- Rear cover of a servo motor. A fitter takes it off to reach the encoder, perhaps after years of coolant splash.
- Datum: the joint face, z outward.
- It closes a 127 mm socket, 7.5 mm deep, and must seal there with a 124 × 2 mm O-ring to IP65.
- Four M4 × 12 screws hold it, on a 148 mm circle at 45°; the threads below are 9 mm deep. Their heads may not stand out.
- The housing's outline is a 142 mm square with its corners cut by 26 mm, and its joint face is solid outside the socket, apart from the four threads and four 12 mm screw holes at (±62.5, ±37.5).
- Inside, the encoder's turning screw head reaches z = 0, with loose wires beside it.
- Nothing may stand more than 15 mm outward.
- Needed: 1,500 a year.

A cover that seals and still comes off easily needs a good spigot and a way to push it. I cast it in A356 in a gravity die, turn the spigot and leave the outer face as cast under its paint.

The spigot is 126.9 mm across and 6.5 mm long. Its groove, 124 mm at the root, squeezes the 2 mm cord by a quarter. The lid is 9 mm thick at the rim, which sinks the 4 mm screw heads in 4.5 mm counterbores. Inside the spigot it is hollowed to a 4.5 mm wall, so the encoder's screw has 4.5 mm of air. The hollow has 5° of draft.

An O-ring that has stuck holds a lid hard, and levering would scar the joint. Two M4 threads go right through at (37.5, 62.5) and (−37.5, −62.5). Two of the lid's own screws, turned in there, reach 7.5 mm past the joint face, more than the spigot's whole length.

The part in build123d (millimetres):

```python
"""Lid."""

import math
from build123d import *

SIDE = 142
LID_T = 9
CORNER_CUT, OCTAGON_R = 26, 3  # the eight-sided outline of rear housing and lid
CHAMFER = 0.5  # lead-ins and broken edges
CLEAR = {2.5: 2.9, 3: 3.4, 4: 4.5, 5: 5.5, 6: 6.6}
SINK = {4: 8, 5: 11, 6: 12}
FRAME_SCREW_NEAR, FRAME_SCREW_FAR = 37.5, 62.5
LID_CIRCLE = 148
LID_SCREW_SEAT = 4.5
SOCKET_D = 127
SPIGOT_D, SPIGOT_L, SPIGOT_BORE = SOCKET_D - 0.1, 6.5, 118
RING_D = 124
GROOVE_FROM, GROOVE_W = 1.5, 2.8
CAST_DRAFT, CAST_R = 5, 3  # of the hollows in the castings
LID_WALL = 4.5


def polar(radius, angle):
    return radius * math.cos(math.radians(angle)), radius * math.sin(math.radians(angle))


def circle_of(diameter, count, start=0):
    return [polar(diameter / 2, start + 360 * i / count) for i in range(count)]


def slope(length, angle):
    return length * math.tan(math.radians(angle))


LID_SCREWS = circle_of(LID_CIRCLE, 4, 45)
JACKING_THREADS = [(side * FRAME_SCREW_NEAR, side * FRAME_SCREW_FAR) for side in (1, -1)]  # two of the lid's own screws press it off its O-ring here


def section(points, rounded=(), radius=0):
    """Half section of a round piece from (radius, z) points; the corners in rounded get the radius."""
    with BuildSketch(Plane.XZ) as half:
        with BuildLine():
            Polyline(*points, close=True)
        make_face()
        if rounded:
            fillet([v for v in half.vertices() if any(math.dist((v.X, v.Y), p) < 1e-6 for p in rounded)], radius)
    return half.sketch


def turned(points):
    with BuildPart() as body:
        revolve(section(points), Axis.Z)
    return body.part


def sunk_hole(d, seat, length):
    """Counterbore and clearance hole for a cap screw, down from z = 0."""
    return turned([(0, 0), (SINK[d] / 2, 0), (SINK[d] / 2, -seat), (CLEAR[d] / 2, -seat), (CLEAR[d] / 2, -length), (0, -length)])


def spigot(face, groove=True):
    """Outside of a spigot that stands down from the joint face, from its root to its end."""
    r, end, top = SPIGOT_D / 2, face - SPIGOT_L, face - GROOVE_FROM
    notch = [(r, top), (RING_D / 2, top), (RING_D / 2, top - GROOVE_W), (r, top - GROOVE_W)] if groove else []
    return [(r, face), *notch, (r, end + CHAMFER), (r - CHAMFER, end)]


def octagon():
    with BuildSketch() as outline:
        Rectangle(SIDE, SIDE)
        chamfer(outline.vertices(), CORNER_CUT)
        fillet(outline.vertices(), OCTAGON_R)
    return outline.sketch


LID_HOLLOW = [(SPIGOT_BORE / 2, -SPIGOT_L), (SPIGOT_BORE / 2 - slope(SPIGOT_L + LID_T - LID_WALL, CAST_DRAFT), LID_T - LID_WALL)]
LID_CHAMFER = 1

with BuildPart() as lid:
    extrude(octagon(), LID_T)
    chamfer(lid.edges().group_by(Axis.Z)[-1], LID_CHAMFER)
    chamfer(lid.edges().group_by(Axis.Z)[0], CHAMFER)
    revolve(section([(0, 0), *spigot(0), (0, -SPIGOT_L)]), Axis.Z)
    revolve(section([(0, -SPIGOT_L), *LID_HOLLOW, (0, LID_T - LID_WALL)], LID_HOLLOW[1:], CAST_R), Axis.Z, mode=Mode.SUBTRACT)
    with Locations(*[(x, y, LID_T) for x, y in LID_SCREWS]):
        add(sunk_hole(4, LID_SCREW_SEAT, LID_T), mode=Mode.SUBTRACT)
    with Locations(*[(x, y, LID_T) for x, y in JACKING_THREADS]):
        CounterBoreHole(4 / 2, SINK[4] / 2, LID_SCREW_SEAT, LID_T)  # M4

result = lid.part
```
